A vacuum gripper lifts cartons of up to 16 kg by their taped tops and needs a soft sealing layer under its plate. The plate is 300 × 180 mm with 42 mm corners. From its centre, 1.5 mm suction orifices lie at x = ±24, ±72 and ±120 mm in rows at y = −52, 0 and 52 mm, except at (−72, 0) and (−24, 0). Between those two places, at (−36, 0), a 36 mm opening gives access to the mounting screws. The vacuum is 40 kPa below ambient. Each orifice must serve a chamber of its own, so that a leak at one spot leaves the others holding. Annual need: 120, plus spares.

The layer has to follow tape and dents, seal, and keep 16 chambers apart. Closed-cell foam does this, as air can't pass through its walls. It is cut by laser from 20 mm sheet, so every feature runs straight through and no mould is needed.

Each chamber is 40 × 44 mm with 12 mm corners. Sixteen of them make 262 cm², which hold 1,050 N at 40 kPa. A carton weighs 157 N, so more than six times its weight is there for acceleration and lost cells.

On the given grid these chambers leave 8 mm of foam between neighbours. The rim is 10 mm wide at the ends and 16 mm along the sides, and narrows to about 5.6 mm at the rounded corners. The 36 mm access hole keeps 12 mm of foam to the nearest chambers, so the screws can be reached without venting any of them.

The part in CadQuery (millimetres):

```python
"""Gripper foam."""

import cadquery as cq

STEM_X = -36
GRIPPER = (300, 180)
GRIPPER_R = 42
FOAM_T = 20
STEM_ACCESS = 36
CELL_SIZE, CELL_PITCH, CELL_ROW = (40, 44, 12), 48, 52  # suction cells: 262 cm2 in all, 1050 N at -40 kPa

CELLS = [((k - 2.5) * CELL_PITCH, y) for k in range(6) for y in (-CELL_ROW, 0, CELL_ROW) if y or k not in (1, 2)]

cell_length, cell_width, cell_r = CELL_SIZE
cells = (
    cq.Workplane("XY")
    .pushPoints(CELLS)
    .rect(cell_length, cell_width)
    .extrude(FOAM_T)
    .edges("|Z")
    .fillet(cell_r)
)

foam = (
    cq.Workplane("XY")
    .rect(*GRIPPER)
    .extrude(FOAM_T)
    .edges("|Z")
    .fillet(GRIPPER_R)
    .cut(cells)
    .faces(">Z")
    .workplane(origin=(STEM_X, 0, FOAM_T))
    .hole(STEM_ACCESS)
)

result = foam
```
